- Presses an idler on filament against a drive gear; a finger opens it. Datum: pivot axis and the lever's back; x right, y up.
- Pivot: a fixed sleeve, 5.94 mm barrel, 13.5 mm long overall, with an 8 x 1 mm flange at the front. Its foot is level with the plate behind the lever. End play 0.1 to 0.3 mm.
- Idler: ball bearing 13 x 4 mm, 4 mm bore, centred at (-2.8, -15.5), mid-plane 7.5 mm from the back. Only its inner ring, 6 mm across, may be touched. An M4 screw holds it.
- Filament, 1.75 mm, comes down at x = -9.5, 7.5 mm from the back.
- An M4 adjusting screw at x = -27, 7.5 mm from the back, pushes up with 85 N at most.
- A fixed lug, 4 mm wide, reaches 2.4 mm into the back at x = -23, y = 0 with the lever level. Swing: 2.8° up; the lug must stop it 5.2° down.
- Pinch: 125 N. Finger: up to 53 N at x = -43.
- Orange, chip-proof. 20,000 a year.

Fingers rub this part all its life, so the colour has to be in the surface: 6061 aluminium, milled from bar and anodised.

The arm is 51 mm long, 10.5 mm high and 13.5 mm thick, with a rounded notch for the finger at its end. Below the pivot a leg is thinned to 5.5 mm, which puts the idler's mid-plane at 7.5 mm. Round the idler its face is cut back another 0.5 mm except for a 6 mm boss, so only the inner ring touches. At the leg's root, 125 N x 9.25 mm on a 12.5 x 5 mm section gives about 9 MPa in bending.

The 6 mm pivot bore has a recess 1.2 mm deep for the 1 mm flange, which leaves 0.2 mm of end play. The pocket in the back is 8 mm wide and 3 mm deep, placed so that its upper wall meets the lug at 5.2° down. A 5.5 mm funnel leads the filament into a 2 mm bore.

CAD program (CadQuery, mm):

```python
"""Lever."""

import math

import cadquery as cq

FACE = 42
SCREW_SQUARE = 31
CORNER = SCREW_SQUARE / 2
CORNER_R = 2
EDGE = 0.4
FINE_EDGE = 0.2
PLATE_T = 2.5
BLOCK_T = 16
INLET_X = 6
INLET_D = 5.5
TENSION_X = -11.5  # like INLET_X, from the drive gear's axis, which lies CORNER to the left of the pivot
FEED_Z, GUIDE_D, FUNNEL_ANGLE = 10, 2, 120
IDLER_D = 13
IDLER_BORE = 4
IDLER_W = 4
IDLER_RING_D = 6
ARM_H, NOTCH_X, NOTCH_R = 10.5, -38, 5
TIP_X, TIP_H, TIP_TOP_R, TIP_UNDER_R = -45.5, 2.4, 1.6, 0.7
LEG_X, LEG_END_R, LEG_CORNER_R = -7, 10, 2.5
RELIEF, RELIEF_W, RELIEF_R, LEDGE = 0.5, 16, 3, 1
IDLER_AT = (-2.8, -CORNER)
TILT = 2.8
RECESS_D = 8.5
PIVOT_D = 6
END_PLAY = 0.2
FLANGE_T = 1
ARM_T, HEEL_X, LEG_T = BLOCK_T - PLATE_T, FACE / 2 - CORNER, FEED_Z - PLATE_T - IDLER_W / 2
RECESS_L = FLANGE_T + END_PLAY
RELEASE = 8
LUG_ARM = 23
LUG_D = 4
POCKET_D = 8
POCKET_L = 3
POCKET_ANGLE = math.radians(TILT - RELEASE)
POCKET_AT = (-LUG_ARM * math.cos(POCKET_ANGLE),
             -LUG_ARM * math.sin(POCKET_ANGLE) - (POCKET_D - LUG_D) / 2)
TENSION_SCREW = (4, 20)


def upright_edge(x, y):
    return cq.selectors.NearestToPointSelector((x, y, ARM_T / 2))


def arm_block():
    top, tip = ARM_H / 2, TIP_H - ARM_H / 2
    corners = {(HEEL_X, -top): CORNER_R, (HEEL_X, top): CORNER_R, (NOTCH_X, top): CORNER_R,
               (NOTCH_X, tip): NOTCH_R, (TIP_X, tip): TIP_TOP_R, (TIP_X, -top): TIP_UNDER_R}
    arm = cq.Workplane("XY").polyline(list(corners)).close().extrude(ARM_T)
    for corner, radius in corners.items():
        arm = arm.edges(upright_edge(*corner)).fillet(radius)
    return arm


def lever_block(arm):
    end_y = IDLER_AT[1] - IDLER_D / 2 + LEG_END_R

    def end_arc_y(x):
        return end_y - math.sqrt(LEG_END_R**2 - (x - IDLER_AT[0])**2)

    leg = (
        cq.Workplane("XY")
        .moveTo(LEG_X, 0)
        .lineTo(HEEL_X, 0)
        .lineTo(HEEL_X, end_arc_y(HEEL_X))
        .threePointArc((IDLER_AT[0], end_y - LEG_END_R), (LEG_X, end_arc_y(LEG_X)))
        .close()
        .extrude(ARM_T)
        .edges("|Z")
        .filter(lambda e: e.Center().y < end_y)
        .fillet(LEG_CORNER_R)
    )
    return arm.union(leg).edges(upright_edge(LEG_X, -ARM_H / 2)).fillet(LEG_CORNER_R)


def relief_block():
    relief = (
        cq.Workplane("XY", origin=(0, 0, LEG_T))
        .center(LEG_X - RELIEF + RELIEF_W / 2, -ARM_H / 2 - LEDGE - RELIEF_W / 2)
        .rect(RELIEF_W, RELIEF_W)
        .extrude(-RELIEF)
        .edges("|Z")
        .fillet(RELIEF_R)
    )
    boss = (
        cq.Workplane("XY")
        .center(*IDLER_AT)
        .circle(IDLER_RING_D / 2)
        .extrude(ARM_T)
    )
    return relief.cut(boss)


arm = arm_block()
block = lever_block(arm)

lever = (
    block.faces(">Z").edges().chamfer(EDGE)
    # the leg is thinned to make room for the idler
    .cut(block.cut(arm).translate((0, 0, LEG_T)))
    # the relief leaves a boss that touches the inner ring only
    .cut(relief_block())
)

lever = (
    lever.copyWorkplane(cq.Workplane("XY", origin=(0, 0, ARM_T)))
    .pushPoints([(0, 0)])
    .cboreHole(PIVOT_D, RECESS_D, RECESS_L)
    .edges(cq.selectors.NearestToPointSelector((0, 0, ARM_T)))
    .chamfer(FINE_EDGE)
)

lever = (
    lever.copyWorkplane(cq.Workplane("XY", origin=(0, 0, ARM_T)))
    .pushPoints([IDLER_AT])
    .hole(IDLER_BORE)
    .copyWorkplane(cq.Workplane("XY"))
    .pushPoints([POCKET_AT])
    .circle(POCKET_D / 2)
    .cutBlind(POCKET_L)
)

lever = (
    lever.copyWorkplane(cq.Workplane("ZX", origin=(0, ARM_H / 2, FEED_Z - PLATE_T)))
    .pushPoints([(0, TENSION_X - CORNER)])
    .hole(TENSION_SCREW[0])
    .pushPoints([(0, INLET_X - CORNER)])
    .cskHole(GUIDE_D, INLET_D, FUNNEL_ANGLE)
)

result = lever
```
